The job is to space and centre a motor's adapter on the back of a round planetary gearbox. z is measured from the gearbox's rear face, on its axis.

The gearbox is 115 in diameter. It has a neck 80 across and 14 long standing out of that face, and M8 threads on a 100 circle, at (±35.4, ±35.4). The motor adapter is 140 square and seats at z 30. It has a spigot of 80 × 3 pointing back toward the gearbox, and its long M8 screws pass through this part into the gearbox's threads.

The motor weighs 14 kg, hangs freely beyond the adapter, and reacts with up to 38.8 Nm. Its shaft plugs into the gearbox's clamp hub, so any offset between neck and spigot loads the bearings. The machine's bed lies 78.5 mm below the axis. 400 a year, in a dry hall.

What matters here is that neck and spigot share one axis. Both are 80 in diameter, so a single 80.04 bore, cut right through in one set-up, centres them both. Two separate recesses could end up offset; one bore can't. The neck fills 14 mm from one side and the spigot 3 mm from the other, so they never meet in the 30 mm thickness. A 0.5 mm lead-in at each mouth helps them enter.

The outline is 140 square, like the adapter it supports, with 3 mm corner cuts. That leaves 8.5 mm above the bed. Four 9 mm holes let the adapter's M8 screws through, so the plate is clamped between its neighbours and needs no threads of its own.

It is milled from 6061-T6 plate and anodised black. The 38.8 Nm passes by friction under the four screws, at about 0.2 kN each.

The model, in build123d:

```python
"""Adapter plate. One bore centres the motor adapter on the gearbox's neck. Four M10 screws hold the flange at the gearbox's front to the machine; this plate hides them from a driver, so it goes on after them."""

import math
from build123d import *

CLEARANCE = {4: 4.5, 8: 9.0, 10: 11.0}
LEAD_IN = 0.5
PILOT_PLAY = 0.04  # goes on the bore, so that the 80 neck and spigot enter
SQUARE = 140
SQUARE_CORNER = 3
GEAR_PILOT_D = 80
GEAR_CIRCLE = 100
ADAPTER_PLATE_T = 30
HANGING = (Align.CENTER, Align.CENTER, Align.MAX)


def corners(length, width):
    return [(-length / 2, -width / 2), (length / 2, -width / 2), (length / 2, width / 2), (-length / 2, width / 2)]


def bolt_square(circle):
    return corners(circle / math.sqrt(2), circle / math.sqrt(2))


def flipped(points):
    return [(-p[0], *p[1:]) for p in reversed(points)]


def symmetric(half):
    return half + flipped(half)


def outline(points):
    """A face through points (u, v) or (u, v, corner radius)."""
    with BuildSketch() as sketch:
        with BuildLine():
            Polyline(*[p[:2] for p in points], close=True)
        make_face()
        for radius in sorted({p[2] for p in points if len(p) > 2}):
            spots = [p[:2] for p in points if p[2:] == (radius,)]
            fillet([v for v in sketch.vertices() if any(math.dist((v.X, v.Y), s) < 1e-6 for s in spots)], radius)
    face = sketch.face()
    return face if face.normal_at().Z > 0 else -face


def cut_square(length, width, corner):
    u, v = length / 2, width / 2
    return outline(symmetric([(u - corner, -v), (u, corner - v), (u, v - corner), (u - corner, v)]))


def along_z(face, start, end, mode=Mode.ADD):
    extrude(Plane.XY.offset(start) * face, end - start, dir=(0, 0, 1), mode=mode)


def on_z(z, way, points):
    return [Plane((x, y, z), x_dir=(1, 0, 0), z_dir=(0, 0, way)).location for x, y in points]


def holes(places, diameter, depth, lead_in=0):
    with Locations(*places):
        Cylinder(diameter / 2, depth, align=HANGING, mode=Mode.SUBTRACT)
        if lead_in:
            Cone(diameter / 2, diameter / 2 + lead_in, lead_in, align=HANGING, mode=Mode.SUBTRACT)


with BuildPart() as plate:
    along_z(cut_square(SQUARE, SQUARE, SQUARE_CORNER), 0, ADAPTER_PLATE_T)
    holes(on_z(0, -1, [(0, 0)]) + on_z(ADAPTER_PLATE_T, 1, [(0, 0)]), GEAR_PILOT_D + PILOT_PLAY, ADAPTER_PLATE_T / 2, LEAD_IN)
    holes(on_z(ADAPTER_PLATE_T, 1, bolt_square(GEAR_CIRCLE)), CLEARANCE[8], ADAPTER_PLATE_T)

result = plate.part
```
